A wrist motor turns a robot's gimbal through a parallelogram, and this link joins the motor's crank to the gimbal, with pivots 82 mm apart and up to 514 N in pull or push. Each pivot is a 5 mm shoulder with 6 mm free under its head, on which runs a plastic bush, 7 mm across, with a flange of 11 x 1 mm and 4 mm of body. As the gimbal swings 45 degrees each way, the corner of another motor's case comes about 2 mm past the line between the pivots, toward the outside, some 11 mm above the lower one. Some 300 links are made a year.

A straight bar between the pivots would be struck by the motor's corner, so the link bows outward over its lower half. It returns above that and passes slightly inside the line on its way to the upper eye.

The bow has a price: the force runs 8.25 mm beside the middle of the metal. With a section 7.5 mm wide and 4.8 mm thick, bending gives 514 x 8.25 / 45 = 94 MPa and the direct pull another 14. I mill the link from 7075 plate, whose yield is more than four times that, and round the bow's corners with 6 mm.

The thickness follows from the pivots. Of the 6 mm under the head the bush's flange takes 1, and 4.8 mm leave 0.2 mm of play. The eyes are 12 mm across, a little more than the flange, and reamed to 7 mm for the bushes, which leaves a wall of 2.5 mm.

CAD program (OpenSCAD, mm):

```openscad
// Wrist link. Flat about z = 0, its lower eye at the origin; it bows toward +x, round the other motor's case.

$fn = 96;
eps = 0.01;

BUSH_D = 7;
LINK_T = 4.8;
LINK_EYE = 12;
J6_Z = 82;
LINK_BOW = [[4.5, -3], [12, 10], [12, 45], [1, 60], [1, J6_Z], [-5.5, J6_Z], [-5.5, 57], [4.5, 42], [4.5, 14], [-2, 3]];
BOW_R = 6;
INSIDE_R = 3.5;

function unit(v) = v / norm(v);

// The arc that rounds corner p, between its neighbours a and b.
function corner_arc(a, p, b, r, steps = 16) =
    let (
        u = unit(a - p),
        v = unit(b - p),
        half = acos(u * v) / 2,
        centre = p + unit(u + v) * r / sin(half),
        start = p + u * r / tan(half) - centre,
        from = atan2(start[1], start[0]),
        sweep = (cross(u, v) < 0 ? 1 : -1) * (180 - 2 * half)
    )
    [for (i = [0 : steps])
        let (t = from + sweep * i / steps)
        centre + r * [cos(t), sin(t)]];

// Rounds the bends between the eyes; the ends stay sharp, inside the eyes.
module bow() {
    n = len(LINK_BOW);
    polygon([
        for (i = [0 : n - 1])
            let (p = LINK_BOW[i])
            each (p[1] >= LINK_EYE / 2 && p[1] <= J6_Z - LINK_EYE
                ? corner_arc(LINK_BOW[(i + n - 1) % n], p, LINK_BOW[(i + 1) % n], BOW_R)
                : [p])
    ]);
}

// Rounds each hollow corner, as a cutter leaves it.
module round_inside(radius) {
    offset(r = -radius) offset(delta = radius) children();
}

module link_eyes(d) {
    for (y = [0, J6_Z])
        translate([0, y]) circle(d = d);
}

module link() {
    difference() {
        linear_extrude(LINK_T, center = true)
            round_inside(INSIDE_R) {
                bow();
                link_eyes(LINK_EYE);
            }
        linear_extrude(LINK_T + 2 * eps, center = true)
            link_eyes(BUSH_D);
    }
}

link();
```
